This hidden part stiffens the wall housing of a pull-out lamp. The housing's top is only 1.2 mm steel, yet the arm's hinge seat is riveted to it and brings a moment of 10 N m, margin included, in the plane through both rivets.

Measure from the centre of the housing. The two 3.5 mm rivets are at (±11, 0). Three 4 mm wood screws stand at 35 mm radius, at 10, 130 and 250 degrees. A spacer round each, 11 mm across with a 7 mm knurled spigot, 4 mm long, is pressed in from below.

There is 15 mm between the housing's top and the wood. Inside, the top is flat to 42.5 mm from the centre, where its rounded corner begins. Keep clear of a switch body covering x -31 to -19, y -27 to -5, a cord grip about 14 mm across at (25, -16), and an earth nut at (-7, 35). We need 3,000 a year.

The moment has to get from two rivets near the centre to three screws further out, past a switch and a cord grip. A full disc would cover both, so I use a 32 mm hub with three arms, 14 mm wide, one to each screw.

The most loaded spacer is pressed with 10,000 x 34.5 / 1,837 = 188 N. At the hub's edge, 19 mm away, a 14 x 5 mm arm then sees 188 x 19 / 58 = about 61 MPa. That is low for S355, and the stiffness keeps the thin housing from flexing. The 5 mm thickness also holds the whole 4 mm spigot.

It is flat, so it is laser cut, drilled and zinc plated, with no tool to pay for. The arm beside the switch clears its body by under 2 mm, so it can't grow wider. Radii of 3 mm ease the corners between the arms. Holes are 7 mm for the spigots and 3.6 mm for the rivets.

CAD program (FreeCAD, mm):

```python
"""Spider."""

from math import cos, hypot, radians, sin

import FreeCAD as App
import Part
from FreeCAD import Vector

CUP_SCREW_R, CUP_SCREW_AT = 35, 10  # three screws, evenly spaced from this angle
CUP_ANGLES = [CUP_SCREW_AT + a for a in (0, 120, 240)]
CUP_SCREWS = [(CUP_SCREW_R * cos(radians(a)), CUP_SCREW_R * sin(radians(a))) for a in CUP_ANGLES]
SPIDER_T, SPIDER_HUB, SPIDER_ARM, SPIDER_R = 5, 32, 14, 3  # backs the thin cup, and takes the arm's moment to the three screws and their spacers
SPIGOT_D = 7
SEAT_RIVETS = 22
RIVET_D = 3.5
RIVET_PLAY = 0.1
RIVETS = [(s * SEAT_RIVETS / 2, 0) for s in (-1, 1)]

hub = Part.makeCylinder(SPIDER_HUB / 2, SPIDER_T)

# an arm along X, from the hub's centre to its round end about the screw
a = Vector(0, -SPIDER_ARM / 2, 0)
b = Vector(CUP_SCREW_R, -SPIDER_ARM / 2, 0)
tip = Vector(CUP_SCREW_R + SPIDER_ARM / 2, 0, 0)
c = Vector(CUP_SCREW_R, SPIDER_ARM / 2, 0)
d = Vector(0, SPIDER_ARM / 2, 0)
outline = Part.Wire([
    Part.LineSegment(a, b).toShape(),
    Part.Arc(b, tip, c).toShape(),
    Part.LineSegment(c, d).toShape(),
    Part.LineSegment(d, a).toShape(),
])
arms = []
for angle in CUP_ANGLES:
    arm = Part.Face(outline).extrude(Vector(0, 0, SPIDER_T))
    arm.rotate(Vector(0, 0, 0), Vector(0, 0, 1), angle)
    arms.append(arm)
spider = hub.multiFuse(arms).removeSplitter()

# the corners between hub and arms
corners = [
    e for e in spider.Edges
    if e.BoundBox.ZLength > SPIDER_T / 2
    and hypot(e.CenterOfMass.x, e.CenterOfMass.y) < SPIDER_HUB / 2 + 1
]
spider = spider.makeFillet(SPIDER_R, corners)

holes = [Part.makeCylinder(SPIGOT_D / 2, SPIDER_T + 2, Vector(x, y, -1)) for x, y in CUP_SCREWS]
holes += [Part.makeCylinder((RIVET_D + RIVET_PLAY) / 2, SPIDER_T + 2, Vector(x, y, -1)) for x, y in RIVETS]
spider = spider.cut(holes)

result = spider
Part.show(result)
```
